We need a target that tells an inductive limit switch that a slide has overrun its front end. One per robot, 360 a year. Datum: the lower of two M5 holes, 9 mm deep, one 11 mm above the other, in the vertical side face of the slide's end plate. The plate's top edge is 20.6 mm above the datum. Its inboard edge is 9 mm from the holes, and from there a side wall carries the face on, flush. The switch is 40 mm long, looks downward, and travels level toward the holes. Its sensing face is 16 mm below the datum, and its body lies 10 to 30 mm out from the side face. It must trip with its centre about 45 mm inboard of the holes, and stay tripped until 33 mm, where buffers stop the slide at up to 350 mm/s. Its range is 5 mm; we want a gap near 3 mm, set at assembly. A guard hangs 63 mm out, and a drip tray passes over the plate, 23 mm above the datum. Agent mist settles here.

The switch looks down, so the target is a level ledge under its path, carried by an upright tab on the plate. One strip of 4.76 mm mild steel, laser-cut and folded, makes both. It is painted against the agent.

The ledge stands 34 mm out, past the switch's outer side, and its flat runs 37 mm inboard of the holes. It therefore lies under the switch's centre at the buffers. From there a 45 mm ramp falls at 18 degrees. The gap closes to about 5 mm near the wanted trip point, and a switch that is set low does not meet a square edge, since the ramp's tip is some 14 mm down.

Both screws pass through one upright slot with 14 mm between its end centres. That gives 1.5 mm of setting each way, for a gap of 1.5 to 4.5 mm. At mid-setting the tab ends almost 5 mm above the upper screw's head, level with the plate's top. Set fully up, it clears the drip tray by 1 mm.

The model, in build123d:

```python
"""Front dog.

x runs inboard from the tab's outboard edge, y = 0 is the plate's side face with -y outward, and z runs up from the ledge's top.
The brief's datum, the lower hole, is at x = 12, z = 19. MID, DOG_Z, DOG_TOP and DOG_SCREWS_Z are places on the robot, where the ledge's top is at 81.
"""

import math
from build123d import *

SIDES = (-1, 1)
CLEAR = {4: 4.5, 5: 5.5, 6: 6.6, 8: 9, 10: 11, 12: 13.5, 14: 15.5}
THIN, TRAY_T, SHEET, STOUT = 1.52, 2.66, 3.04, 4.76  # sheet, plate, bar and tube have the nearest inch sizes
BEND_R = {THIN: 1.6, TRAY_T: 2.7, SHEET: 3, STOUT: 5}
MID = 442
DOG_X, DOG_Z, DOG_W, DOG_FLAT, DOG_TAB, DOG_TOP, DOG_RAMP, DOG_SLOPE = 241, 81, 34, 49, 28, 120.5, 45, 18
DOG_SCREWS_Z, DOG_SET = (100, 111), 1.5  # a slot lets the gap to the switch be set
DOG_HOLES = [[(MID + s * (DOG_X - DOG_TAB / 2 + 2), z) for z in DOG_SCREWS_Z] for s in SIDES]
CUT = Mode.SUBTRACT


def block(xs, ys, zs, mode=Mode.ADD, plane=Plane.XY):
    with Locations(plane.location * Pos(sum(xs) / 2, sum(ys) / 2, sum(zs) / 2)):
        Box(abs(xs[1] - xs[0]), abs(ys[1] - ys[0]), abs(zs[1] - zs[0]), mode=mode)


def outline(points, plane=Plane.XY):
    """A face through corners (x, y), or (x, y, radius) where they are rounded."""
    face = Face(Wire.make_polygon([p[:2] for p in points]))
    for x, y, r in (p for p in points if len(p) > 2):
        face = face.fillet_2d(r, [face.vertices().sort_by_distance((x, y, 0))[0]])
    return plane.location * face


def about(size, centre=0):
    return centre - size / 2, centre + size / 2


def bend(plane, middle, heading, width, angle, t, r=None):
    """Bends the sheet that lies on plane at the edge through middle whose outward direction is heading; a positive angle folds up.
    Gives the plane of the wall beyond, with x along the bend and y away from it."""
    r = r or BEND_R[t]
    edge = plane.location * Pos(*middle) * Rot(0, 0, heading - 90)
    hinge = edge * Pos(0, 0, t + r if angle > 0 else -r)
    section = edge * outline([(-width / 2, 0), (width / 2, 0), (width / 2, t), (-width / 2, t)], Plane.XZ)
    revolve(section, Axis(hinge.position, Plane(edge).x_dir * math.copysign(1, angle)), abs(angle))
    return Plane(hinge * Rot(angle, 0, 0) * hinge.inverse() * edge)


def knee(t):
    """What a square bend takes from each outside size."""
    return t + BEND_R[t]


t, k = STOUT, knee(STOUT)
ledge, ((x, low), (_, high)) = Plane.XY.offset(-t), DOG_HOLES[0]
with BuildPart() as part:
    block((0, DOG_FLAT), (-DOG_W, -k), (0, t), plane=ledge)
    tab = bend(ledge, (DOG_TAB / 2, -k), 90, DOG_TAB, 90, t)
    block(about(DOG_TAB), (0, DOG_TOP - DOG_Z - BEND_R[t]), (0, t), plane=tab)
    ramp = bend(ledge, (DOG_FLAT, -(DOG_W + k) / 2), 0, DOG_W - k, -DOG_SLOPE, t)
    block(about(DOG_W - k), (0, DOG_RAMP), (0, t), plane=ramp)
    with BuildSketch(Plane.XZ):
        with Locations((x - MID + DOG_X, (low + high) / 2 - DOG_Z)):
            SlotCenterToCenter(high - low + 2 * DOG_SET, CLEAR[5], rotation=90)
    extrude(amount=t, mode=CUT)

result = part.part
```
